- Job: the base of a spraying drone's body. Six arms and four legs meet on it.
- Datum: body centre; X right as seen from the drone's front, Y aft.
- Arms every 60° from X. Their clamps take M3 screws 100 and 155 mm out, 19.5 mm either side of each arm's line. The same clamps carry a second plate 37 mm above.
- Leg sockets at (±96, ±60), M4 screws 19 mm either side in X.
- Circuit board: M3 at radius 59, at 30°, 150°, 210° and 330°.
- Two battery sockets, bodies 16.4 × 31.4 mm (X × Y), pass through at (−5, 88) and (−5, 126); M3 screws ±13.5 in X.
- Shell below: M3 at radius 150, midway between arms. Its flat floor reaches 168 mm towards the arms, 160 mm between them.
- Cord grommets for 12 mm holes at (±128, ±33).
- Loads: 88 N up at 700 mm on each arm; on landing, 196 N up at each foot, 155 mm outboard of its socket.
- Wet, with farm chemicals. 400 a year.

Landing sets the material. Each foot puts 196 × 0.155 = 30 N m into the plate at its socket, half to each side. If that spreads over about 100 mm of width, 15,000/(100 × 2²/6) gives some 230 MPa in a 2 mm sheet. That is too near the yield of 6061 and under half that of 7075-T6, so I use 7075 and confirm it with a drop test. Flight is easier: 88 N at 600 mm from the inner clamp is 53 N m, which the two plates share as a 1.35 kN pull and push.

Everything is flat, so the part is laser-cut in one pass and then anodised against the spray. The outline has twelve sides, 166 mm from the centre at the arms and 156 mm between them, which stays on the shell's flat floor. The M3 holes are 3.4 mm and the M4 holes 4.5. The socket slots are 17 × 32 mm, with 6 mm of plate left between them.

CAD program (build123d, mm):

```python
"""Lower plate."""

import math
from build123d import *

ARM_PITCH = 60
M3_CLEAR = 3.4
M4_CLEAR = 4.5
SHELL_SCREW_R = 150
PLATE_T = 2
PLATE_FACES, PLATE_CORNER = (166, 156), 10
CLAMP_R = (100, 155)
CLAMP_SCREW = 19.5
LEAD_HOLES = ((128, -33), (128, 33), (-128, -33), (-128, 33))
LEAD_HOLE_D = 12
INLETS = ((-5, 88), (-5, 126))
INLET_SLOT = (17, 32, 3)
INLET_SCREW = 13.5
BOARD_SCREW_R = 59
BOARD_SCREW_ANGLES = (30, 150, 210, 330)
LEG_X = 96
LEG_Y = 60
SOCKET_SCREW = 19


def polar(radius, degrees, across=0):
    """The point at that radius and bearing, and so far to the left of it."""
    c, s = math.cos(math.radians(degrees)), math.sin(math.radians(degrees))
    return (radius * c - across * s, radius * s + across * c)


def twelve(arm_face, side_face, corner, z=0):
    """The body's outline."""
    with BuildSketch(Plane.XY.offset(z)) as sketch:
        RegularPolygon(side_face, 6, major_radius=False)
        RegularPolygon(arm_face, 6, major_radius=False, rotation=30, mode=Mode.INTERSECT)
        fillet(sketch.vertices(), corner)
    return sketch.sketch


CLAMP_HOLES = [polar(r, ARM_PITCH * k, y) for k in range(6) for r in CLAMP_R for y in (-CLAMP_SCREW, CLAMP_SCREW)]
BOARD_HOLES = [polar(BOARD_SCREW_R, a) for a in BOARD_SCREW_ANGLES]
SOCKET_CENTRES = [(x, y) for x in (-LEG_X, LEG_X) for y in (-LEG_Y, LEG_Y)]
SOCKET_HOLES = [(x + dx, y) for x, y in SOCKET_CENTRES for dx in (-SOCKET_SCREW, SOCKET_SCREW)]
SHELL_HOLES = [polar(SHELL_SCREW_R, ARM_PITCH * (k + 0.5)) for k in range(6)]
INLET_HOLES = [(x + dx, y) for x, y in INLETS for dx in (-INLET_SCREW, INLET_SCREW)]

edge = twelve(*PLATE_FACES, PLATE_CORNER)
with BuildPart() as plate:
    with BuildSketch():
        add(edge)
        with Locations(*INLETS):
            RectangleRounded(*INLET_SLOT, mode=Mode.SUBTRACT)
    extrude(amount=PLATE_T)
    with Locations(*CLAMP_HOLES, *SHELL_HOLES, *BOARD_HOLES, *INLET_HOLES):
        Hole(M3_CLEAR / 2)
    with Locations(*SOCKET_HOLES):
        Hole(M4_CLEAR / 2)
    with Locations(*LEAD_HOLES):
        Hole(LEAD_HOLE_D / 2)

result = plate.part
```
